An 8 mm steering shaft leaves a pool robot's housing through a round boss, and carries a gear on top. The shaft needs support just under the gear, the seal must stay in, and the swing needs an end. Datum: the shaft's axis, z 0 at the tops of two screw posts, sizes in mm.
- Posts: at (±24, 12), about 7 across, for 2.9 mm screws.
- Boss: 22 across from z 0 to its top at z 3.5. Its 16 mm seat holds a seal whose top is at z 1.5, and widens above it to 16.2 near the mouth.
- Gear: underside at z 6. Its finger, 4 wide, points to the rear and reaches a radius of 17 at z 6 to 9. Its crank passes in front, 13.9 from the axis.
- Stop at 24° each way, against a stalled servo of 1 N m.
- Runs wet, without grease.
- 200,000 a year.

All three jobs lie within a few millimetres of each other, so one acetal moulding does them; acetal runs on wet steel without grease.

A spigot enters the boss's 16 mm seat. It centres the part there and ends 0.15 mm above the seal, which can't work its way out. Above it the bush has an 8.2 mm bore, 1.85 mm long, and stops 0.5 mm below the gear. Its outside radius of 13.4 mm lets the crank pass.

Two walls stand on the 2.5 mm plate, with faces set so that the finger lies flat against them at 24°. They meet it about 15 mm from the axis, where a stalled servo pushes with 1 / 0.015 = 67 N. The walls rise 3 mm above the finger. To help the two screws against that push, skirts 6.5 mm deep surround the posts with about 0.25 mm of play.

CAD program (build123d, mm):

```python
"""Gear bridge."""

from functools import cache
from math import atan2, copysign, cos, radians, sin, tan
from build123d import *

DRAFT = 1
FINE_DRAFT = 0.6
SHUT_DRAFT = 3  # of edges along which the mould's halves shut on each other
M3_CORED = 3.3
SERVO_Y = 30
HOOD_SWING = 23
SERVO_BOSS_R, SERVO_BOSS_Z = 11, 99
BRIDGE_X, BRIDGE_Y, BRIDGE_Z, BRIDGE_T, BRIDGE_TOP, BRIDGE_POST_D = 24, 42, 95.5, 2.5, 107.5, 7.2
BUSH_R, BUSH_Z, BUSH_TOP, WINDOW_W = 13.4, SERVO_BOSS_Z + 0.15, 101, 14
SHAFT_D = 8
SEAL_D, SEAL_H = 16, 5  # on the steering shaft
CUT = Mode.SUBTRACT


def lean(height, draft=DRAFT):
    return abs(height) * tan(radians(draft))


def outline(corners, inset=0):
    """A face through corners (u, v) or (u, v, radius), drawn in by inset."""
    points = [Vector(*c[:2]) for c in corners]
    hand = copysign(1, sum(a.cross(b).Z for a, b in zip(points, points[1:] + points[:1])))
    ends, edges = [], []
    for k, corner in enumerate(corners):
        a, b = (points[k] - points[k - 1]).normalized(), (points[(k + 1) % len(points)] - points[k]).normalized()
        turn = atan2(a.cross(b).Z, a.dot(b))
        left = Vector(-(a + b).Y, (a + b).X).normalized()
        point = points[k] + left * (hand * inset / cos(turn / 2))
        if len(corner) == 2:
            ends.append((point,))
            continue
        r = max(corner[2] - inset * hand * copysign(1, turn), 0.1)
        run = r * abs(tan(turn / 2))
        ends.append((point - a * run, point + left * copysign(r / cos(turn / 2) - r, turn), point + b * run))
    for here, after in zip(ends, ends[1:] + ends[:1]):
        if len(here) == 3:
            edges.append(Edge.make_three_point_arc(*here))
        if (after[0] - here[-1]).length > 1e-6:
            edges.append(Edge.make_line(here[-1], after[0]))
    return Face(Wire(edges))


def rect(u0, u1, v0, v1, *radius):
    return [(u0, v0, *radius), (u1, v0, *radius), (u1, v1, *radius), (u0, v1, *radius)]


def mirrored(half):
    """A whole outline from its half at u > 0."""
    return half + [(-c[0], *c[1:]) for c in reversed(half) if c[0]]


def at(x, y, z=0, turn=0):
    return Plane((x, y, z), x_dir=(cos(radians(turn)), sin(radians(turn)), 0), z_dir=(0, 0, 1))


def drafted(corners, z0, z1, on=Plane.XY, mode=Mode.ADD, draft=DRAFT, inset=0):
    """An extrusion that narrows from z0 to z1, or widens if the draft is negative."""
    return loft([on.offset(z0) * outline(corners, inset), on.offset(z1) * outline(corners, inset + lean(z1 - z0, draft))], ruled=True, mode=mode)


def turned(corners, on=Plane.XY, mode=Mode.ADD):
    """A revolve of (radius, height) corners about the plane's normal."""
    return revolve(Plane(on.origin, on.x_dir, -on.y_dir) * outline(corners), Axis(on.origin, on.z_dir), mode=mode)


def peg(d, z0, z1, on=Plane.XY, mode=Mode.ADD, draft=DRAFT, lead=0):
    """A round boss or cored hole, d across at z0; lead chamfers a boss's tip or a hole's mouth."""
    r, tip, step = d / 2, d / 2 - lean(z1 - z0, draft), copysign(lead, z1 - z0)
    side = [(r, z0), (tip, z1)]
    if lead:
        side = [(r + lead, z0), (r, z0 + step), (tip, z1)] if mode == CUT else [(r, z0), (tip, z1 - step), (tip - lead, z1)]
    return turned([(0, z0), *side, (0, z1)], on, mode)


HOOD_SEAL_Z = SERVO_BOSS_Z - 7
FINGER_W = 4
STOP_R = 15


def bridge_hollow():
    """The room for the servo boss under the bridge's bush, open to the rear."""
    with BuildPart() as hollow:
        peg(2 * SERVO_BOSS_R + 0.7, BRIDGE_Z - 1, BUSH_Z)
        drafted(rect(-WINDOW_W / 2, WINDOW_W / 2, 5, 60), BRIDGE_Z - 1, BUSH_Z, draft=SHUT_DRAFT)
    return hollow.part


@cache
def make_bridge():
    """The steering shaft's upper bush, which keeps its seal in, and the two walls that end its swing. Its origin is on that shaft's axis, 95.5 below the tops of the posts."""
    top, foot = BRIDGE_Z + BRIDGE_T, BRIDGE_Y - SERVO_Y
    swing = radians(HOOD_SWING + 1)
    stop = lambda r: (r * sin(swing) + FINGER_W / 2 * cos(swing), r * cos(swing) - FINGER_W / 2 * sin(swing))
    with BuildPart() as bridge:
        drafted(mirrored([(8.5, -9.5), (15, -19, 2), (23, -19, 6), (23, 5, 2), (BRIDGE_X + 5.5, foot - 5, 3), (BRIDGE_X + 5.5, foot + 5, 4.5)]), BRIDGE_Z, top)
        peg(2 * BUSH_R, BRIDGE_Z, BUSH_TOP, lead=0.4)
        for side in (-1, 1):
            wall = [stop(STOP_R - 2), stop(STOP_R + 1.5), (22.5, 4.5, 6), (22.5, -11), (20.3, -11), (20.3, 3.2, 4)]
            drafted([(side * c[0], *c[1:]) for c in wall], top - 0.5, BRIDGE_TOP, draft=FINE_DRAFT)
            screw = at(side * BRIDGE_X, foot)
            peg(10.4, BRIDGE_Z + 0.5, BRIDGE_Z - 6.5, screw)
            peg(BRIDGE_POST_D + 0.4, BRIDGE_Z - 6.5, BRIDGE_Z, screw, CUT, FINE_DRAFT, 0.3)
            peg(M3_CORED, top, BRIDGE_Z, screw, CUT)
        add(bridge_hollow(), mode=CUT)
        # The spigot that centres it in the seal's seat
        r, tip = SEAL_D / 2, HOOD_SEAL_Z + SEAL_H + 0.15
        turned([(r - 1.4, tip), (r - 0.4, tip), (r, tip + 0.4), (r + 0.02, BUSH_Z), (r - 1.5, BUSH_Z)])
        peg(SHAFT_D + 0.2, BUSH_Z, BUSH_TOP, mode=CUT, draft=0, lead=0.3)
    return bridge.part


result = make_bridge()
```
